Design the rigid inner gear of a strain wave reducer, which also serves as the arm's mounting flange. The factory cost of the whole reducer is tight. Heights are from the reducer's rear face.

- Flexible gear inside: 200 teeth, 43.18 mm pitch and 43.38 mm tip diameter, 18° pressure angle, from 18 to 26 mm. It is pushed out 0.21 mm at two opposite ends and drawn in as much between them. Two teeth are gained per input turn, without backlash.
- Bearing ring below: face at 20 mm, 46 mm bore, M3 threads 6 mm deep in 20 even places on a 54 mm circle. A recess round the bore's mouth, 1.4 mm wide and 0.78 mm deep, holds a 46 × 1 mm O-ring, which this gear must close in to keep the grease.
- Arm: locates on 60 mm, has a 50 mm opening and uses 16 of the places.
- The other four places, 90° apart, take M3 × 8 cap screws with heads 5.5 × 3 mm, which must lie under the arm's face.
- 24 Nm rated, 54 Nm peak, 124 Nm tilt; greased.
- 20,000 a year.

Gaining two teeth on 200 takes 202. Their pitch diameter is 43.18 + 2 × 0.21 = 43.60 mm, so the pitch lines meet where the flexible gear is pushed out. There the teeth engage 0.2 mm deep; on the short axis they clear by 0.22 mm. From the pitch line on, the teeth round off toward their tips, so that loaded teeth enter clear of each other's corners.

Cost decides for ductile iron, sand cast and turned, over a steel forging. The teeth run straight through, so a broach can cut them in one pass.

The flange is 60 mm across and 6.5 mm thick. Pockets 3.2 mm deep sink the cap heads by 0.2 mm and leave a 3.3 mm floor, so the screws reach 4.7 mm into their threads. The pockets are open to the rim. A 47.5 mm collar backs the teeth with 1.7 mm of iron and passes the arm's opening. Behind, a pilot 2 mm long centres the gear with 0.02 mm of play. It reaches past the O-ring into the bore, and the flange's flat underside squeezes the ring by 0.22 mm.

CAD program (build123d, mm):

```python
"""Circular spline. The rigid inner gear, with a raised collar in front and a pilot behind."""

from math import asin, cos, degrees, pi, radians, sin
from build123d import *

SPLINE_TEETH = 202
PRESSURE_ANGLE, FLANK_R, ADDENDUM = 18, 0.8, 0.1
SPLINE_TIP_R = 0.3
WAVE = 0.21
FLEX_PITCH_D = 43.18
SPLINE_PITCH_D = FLEX_PITCH_D + 2 * WAVE
SPLINE_TIP_D = SPLINE_PITCH_D - 2 * ADDENDUM
OUTPUT_PCD, OUTPUT_PLACES = 54, 20
BOLT_HOLE_D = 3.5
HOLDING_SCREWS = 4
EDGE = 0.3
INNER_TOP = 20
SPLINE_D, SPLINE_TOP, SPLINE_SINK_D = 60, 26.5, 3.8
COLLAR_D, COLLAR_TOP, MOUTH_D = 47.5, 29, 44.5
POCKET_W, POCKET_DEPTH = 6, 3.2
PILOT_D, PILOT_LENGTH, PILOT_PLAY = 46, 2, 0.02


def polar(radius, angle):
    return radius * cos(radians(angle)), radius * sin(radians(angle))


def gap_arcs(teeth, pitch_d, way, *flank):
    """The tooth gap on +X as arcs of three points: flank, root, flank. way: 1 for outer teeth, -1 for inner.

    flank: its arcs from tip to root, each a radius and three heights over the pitch line, where they are tangent.
    """
    slope, side = radians(PRESSURE_ANGLE), []
    for arc_r, heights in flank:
        slopes = [asin(sin(slope) + height / arc_r) for height in heights]
        widths = [pi * pitch_d / teeth / 4 + arc_r * (cos(slope) - cos(there)) for there in slopes]
        radii = [pitch_d / 2 + way * height for height in heights]
        side.append([polar(radius, degrees(width / radius)) for radius, width in zip(radii, widths)])
    root = heights[-1] - widths[-1] * (1 - sin(slopes[-1])) / cos(slopes[-1])
    other = [[(x, -y) for x, y in reversed(arc)] for arc in reversed(side)]
    return *side, [side[-1][-1], (pitch_d / 2 + way * root, 0), other[0][0]], *other


SPLINE_GAP = gap_arcs(SPLINE_TEETH, SPLINE_PITCH_D, -1, (SPLINE_TIP_R, (1.5 * ADDENDUM, ADDENDUM, 0)), (FLANK_R, (0, -ADDENDUM / 2, -ADDENDUM)))


def gap_section(arcs):
    with BuildSketch() as section:
        with BuildLine():
            for arc in arcs:
                ThreePointArc(*arc)
            Line(arcs[-1][-1], arcs[0][0])
        make_face()
    return section.sketch


OUTPUT_BOLTS = [polar(OUTPUT_PCD / 2, 360 * k / OUTPUT_PLACES) for k in range(OUTPUT_PLACES)]


def screw_pockets(pcd):
    """Room for the holding screws' heads, open to the rim."""
    with BuildSketch() as pockets:
        with PolarLocations((pcd + POCKET_W) / 2, HOLDING_SCREWS):
            SlotCenterToCenter(POCKET_W, POCKET_W)
    return pockets.sketch


outside, collar, pilot = SPLINE_D / 2, COLLAR_D / 2, (PILOT_D - PILOT_PLAY) / 2
tip, mouth, bottom = SPLINE_TIP_D / 2, MOUTH_D / 2, INNER_TOP - PILOT_LENGTH
gap, pockets = gap_section(SPLINE_GAP), screw_pockets(OUTPUT_PCD)
with BuildPart() as spline:
    with BuildSketch(Plane.XZ):
        Polygon((tip, bottom + mouth - tip), (mouth, bottom), (pilot - EDGE, bottom), (pilot, bottom + EDGE), (pilot, INNER_TOP),
                (outside - EDGE, INNER_TOP), (outside, INNER_TOP + EDGE), (outside, SPLINE_TOP - EDGE), (outside - EDGE, SPLINE_TOP),
                (collar, SPLINE_TOP), (collar, COLLAR_TOP - EDGE), (collar - EDGE, COLLAR_TOP),
                (mouth, COLLAR_TOP), (tip, COLLAR_TOP - mouth + tip), align=None)
    revolve(axis=Axis.Z)
    # Teeth
    with BuildSketch():
        with PolarLocations(0, SPLINE_TEETH):
            add(gap)
    extrude(amount=COLLAR_TOP, mode=Mode.SUBTRACT)
    with Locations(*[(x, y, SPLINE_TOP) for x, y in OUTPUT_BOLTS]):
        CounterSinkHole(BOLT_HOLE_D / 2, SPLINE_SINK_D / 2, counter_sink_angle=90)
    extrude(Pos(0, 0, SPLINE_TOP) * pockets, amount=POCKET_DEPTH, dir=(0, 0, -1), mode=Mode.SUBTRACT)

result = spline.part
```
